Between a worm gearbox and its motor plate stands a tube that also holds the worm's upper bearings down. Heights in mm are from the housing's top face, on the worm's axis.

- Bearings: Ø62, the upper one standing out of the housing to 8, with a 0.5 shim on it. They push up with 3.3 kN. A nut of Ø38 sits on the shaft above them.
- Coupling: Ø55, turning, from 18 to 72. Its lower clamp screw, at 27, must be reached from the side with everything mounted.
- Housing: six M5 threads on Ø76.
- Motor plate: sits at 62 in a recess of Ø92, with six M5 screws on Ø82 that reach 10 deep.

The motor's torque is 17 N m. Keep dust off the coupling. 1,500 necks a year.

The exposed 8 mm of the upper bearing serves to centre the neck: its lower end is bored 62 mm to fit over it, so motor and worm line up without a separate spigot. Above that, a web 7.5 mm thick presses on the shim and holds the bearings. Its 50 mm hole lets the nut through.

I turn it from 6061 tube, 92 mm outside to suit the plate's recess and 62 mm inside to clear the coupling by 3.5 mm. The six screws to the housing go down deep counterbores in the wall and bear at 10 mm height. They share 3.3 kN, about 550 N each.

The plate's screws have threads in the top, turned 30° from the others. A 26 mm side hole at 27 mm height reaches the clamp screw. Round it is a flat 31 mm seat for a dust plug.

CAD program (OpenSCAD, mm):

```openscad
/*
Neck. z = 0 lies 75 mm below the housing's top face, so that face is at z = HALF_HEIGHT.
*/

$fn = 96;
eps = 0.01;

EDGE = 0.5;  // lead-in and broken edge
ROOT = 0.5;  // radius
SLIP = 0.02;  // play of a spigot, off the shaft
DRILL_POINT = 140;
TAP_DRILL = 4.2;
CLEARANCE = 5.5;
COUNTERBORE = 9.5;
SCREW = 5;
SCREW_TAP = [13.7, 15];  // depth of thread, depth of drill
FIXED_BEARING = [25, 62, 17];  // 7305 B, back to back, sealed
WORM_SHIM = [50, 62, 0.5];
HALF_HEIGHT = 75;
FIXED_AT = 49;
NUT_AT = FIXED_AT + 2 * FIXED_BEARING[2];
NECK_D = 92;
NECK_TOP = 137;
// the web clamps the fixed bearings, which centre the neck
NECK_BORE = 62;
NECK_FLOOR = 91;
NECK_WEB_D = 50;
NECK_WEB_AT = NUT_AT + WORM_SHIM[2];
NECK_CIRCLE = 76;
NECK_SCREWS = 6;
NECK_SCREW_SEAT = 85;
ACCESS_Z = 102;
ACCESS_HOLE = 26;
ACCESS_DEPTH = 23;
ACCESS_FACE = 31;
ACCESS_SEAT = 42;
PLATE_CIRCLE = 82;
PLATE_SCREWS = 6;


module on_circle(d, count, start = 0) {
    for (k = [0 : count - 1])
        rotate([0, 0, start + 360 * k / count])
            translate([d / 2, 0, 0])
                children();
}

// Half the section of the turned neck, with its chamfers and radii.
module half_section() {
    outside = (NECK_D - SLIP) / 2;
    bore = NECK_BORE / 2;
    web = NECK_WEB_D / 2;
    seat = FIXED_BEARING[1] / 2;

    polygon(concat(
        [
            [outside - 1, HALF_HEIGHT],
            [outside, HALF_HEIGHT + 1],
            [outside, NECK_TOP - EDGE],
            [outside - EDGE, NECK_TOP],
            [bore + EDGE, NECK_TOP],
            [bore, NECK_TOP - EDGE]
        ],
        [for (a = [0 : -15 : -90])
            [bore - ROOT + ROOT * cos(a), NECK_FLOOR + ROOT + ROOT * sin(a)]],
        [
            [web + EDGE, NECK_FLOOR],
            [web, NECK_FLOOR - EDGE],
            [web, NECK_WEB_AT + EDGE],
            [web + EDGE, NECK_WEB_AT],
            [seat, NECK_WEB_AT],
            [seat, HALF_HEIGHT + EDGE],
            [seat + EDGE, HALF_HEIGHT]
        ]
    ));
}

// A blind tapped hole down from z = 0, with a chamfered mouth.
module tapped(d, core, thread, depth) {
    rotate_extrude()
        polygon([
            [0, eps],
            [d / 2 + 0.3, eps],
            [d / 2 + 0.3, 0],
            [d / 2, -0.3],
            [d / 2, -thread],
            [core / 2, -thread],
            [core / 2, -depth],
            [0, -depth - core / 2 / tan(DRILL_POINT / 2)]
        ]);
}

module neck_screw_hole() {
    translate([0, 0, HALF_HEIGHT - eps])
        cylinder(d = CLEARANCE, h = NECK_TOP - HALF_HEIGHT);
    translate([0, 0, NECK_SCREW_SEAT])
        cylinder(d = COUNTERBORE, h = NECK_TOP - NECK_SCREW_SEAT + eps);
}

module access_hole() {
    translate([-NECK_D / 2, 0, ACCESS_Z])
        rotate([0, 90, 0]) {
            cylinder(d = ACCESS_HOLE, h = ACCESS_DEPTH);
            translate([0, 0, -1])
                cylinder(d = ACCESS_FACE, h = NECK_D / 2 - ACCESS_SEAT + 1);
        }
}

module neck() {
    difference() {
        rotate_extrude($fn = 192)
            half_section();
        on_circle(NECK_CIRCLE, NECK_SCREWS, 30)
            neck_screw_hole();
        translate([0, 0, NECK_TOP])
            on_circle(PLATE_CIRCLE, PLATE_SCREWS)
                tapped(SCREW, TAP_DRILL, SCREW_TAP[0], SCREW_TAP[1]);
        access_hole();
    }
}

neck();
```
